Each flank of a driverless pallet truck's machine bay needs a wall that ties the structure together, lets warm air out and offers a hold for a crane hook, with up to 6 kN on each side; 240 are needed a year. Measured back from the bulkhead's rear face and up from the floor, it joins a drive shelf at 345 to 364 mm (reaching 204 back), a deck at 887 to 893 (reaching 176 back), a battery panel that laps its outside from 8 mm back and forward, and a bumper skirt outside it up to 258 high, whose corner bend starts 259 back; it may run at most 24 ahead of the bulkhead's face. A plastic hood tucks inside its rear edge and is screwed from outside at 231 back, 667 high and at 255 back, 327 high, into lugs welded to the wall's inner face 38 to 62 ahead of each screw, and a sensor lead with a 16 mm plug passes 24 back, 48 high.

The wall ties shelf, deck, bulkhead, skirt and battery panel together, so I make it one flat S235 plate, 7.94 mm thick, laser-cut and welded in. Its front end runs 16 mm past the bulkhead's face, which gives a 24 mm lap under the battery panel. At the bottom it stops where the skirt starts to bend.

The rear edge leans with the hood. Two round notches of 23 mm radius clear the heads of the hood's screws and the key that turns them.

The crane hook gets an upright oval, 31 x 43 mm, with 52 mm of plate above it. At 6 kN the two shear planes, 2 x 52 x 7.94 mm, see about 7 MPa. Warm air leaves by two groups of six slanted slots, 8 mm wide. The sensor lead has a 20 mm hole, which leaves room for a grommet round its plug. Three 22 mm holes near the top complete the cut. The laser makes all of this in one pass, without tooling.

The model, in CadQuery:

```python
"""Side plate. x runs forward, with the bulkhead's rear face at x = -536; y is the height above the floor."""

import math
import cadquery as cq

T8 = 7.94
T13 = 12.7
SILL = 32
BODY_TOP = 902
PANEL_LAP = -520  # where the side plates end under the battery's panels
SKIRT_TOP = 258
SKIRT_REAR = -909
SKIRT_R = 101.6
VENT_X, VENT_PITCH, VENT_RISE, VENT_ROWS = -729, 28, 60, (692, 426)
EDGE_Z = 48
HOOD_RIM = -722
HOOD_TOP = 897
HOOD_LEAN = 4
HOOD_SCREW = 29
HOOD_SCREWS_Z = (667, 327)
SMALL_WAY = 20
EDGE_WAY = (-560, EDGE_Z)


def hood_screw_x(z):
    return HOOD_RIM - (HOOD_TOP - z) * math.tan(math.radians(HOOD_LEAN)) - HOOD_SCREW


toe = SKIRT_REAR + SKIRT_R + T13
plate = (
    cq.Workplane("XY")
    .polyline([(toe, SILL), (PANEL_LAP, SILL), (PANEL_LAP, BODY_TOP), (-742, BODY_TOP), (-800, 268), (toe, SKIRT_TOP)])
    .close()
    .extrude(T8)
    .edges(cq.selectors.NearestToPointSelector((-742, BODY_TOP, T8 / 2)))
    .fillet(14)
    .edges(cq.selectors.NearestToPointSelector((-800, 268, T8 / 2)))
    .fillet(8)
)

holes = (
    cq.Workplane("XY")
    .pushPoints([(hood_screw_x(z) - 6, z) for z in HOOD_SCREWS_Z])
    .circle(46 / 2)
    .pushPoints([(-703, 815), (-664, 854), (-626, 815)])
    .circle(22 / 2)
    .pushPoints([EDGE_WAY])
    .circle(SMALL_WAY / 2)
    .extrude(T8)
)

last, short = VENT_X + 4 * VENT_PITCH, VENT_RISE - VENT_PITCH
long_vents, short_vents = [], []
for z in VENT_ROWS:
    long_vents += [(VENT_X + k * VENT_PITCH + VENT_RISE / 2, z + VENT_RISE / 2) for k in range(4)]
    short_vents += [(VENT_X + short / 2, z + VENT_PITCH + short / 2), (last + short / 2, z + short / 2)]

vents = (
    cq.Workplane("XY")
    .pushPoints(long_vents)
    .slot2D(VENT_RISE * math.sqrt(2) + 8, 8, 45)
    .pushPoints(short_vents)
    .slot2D(short * math.sqrt(2) + 8, 8, 45)
    .extrude(T8)
)

# the oval takes a crane hook
oval = cq.Workplane("XY").pushPoints([(-578, 828)]).slot2D(12 + 31, 31, 90).extrude(T8)

result = plate.cut(holes).cut(vents).cut(oval)
```
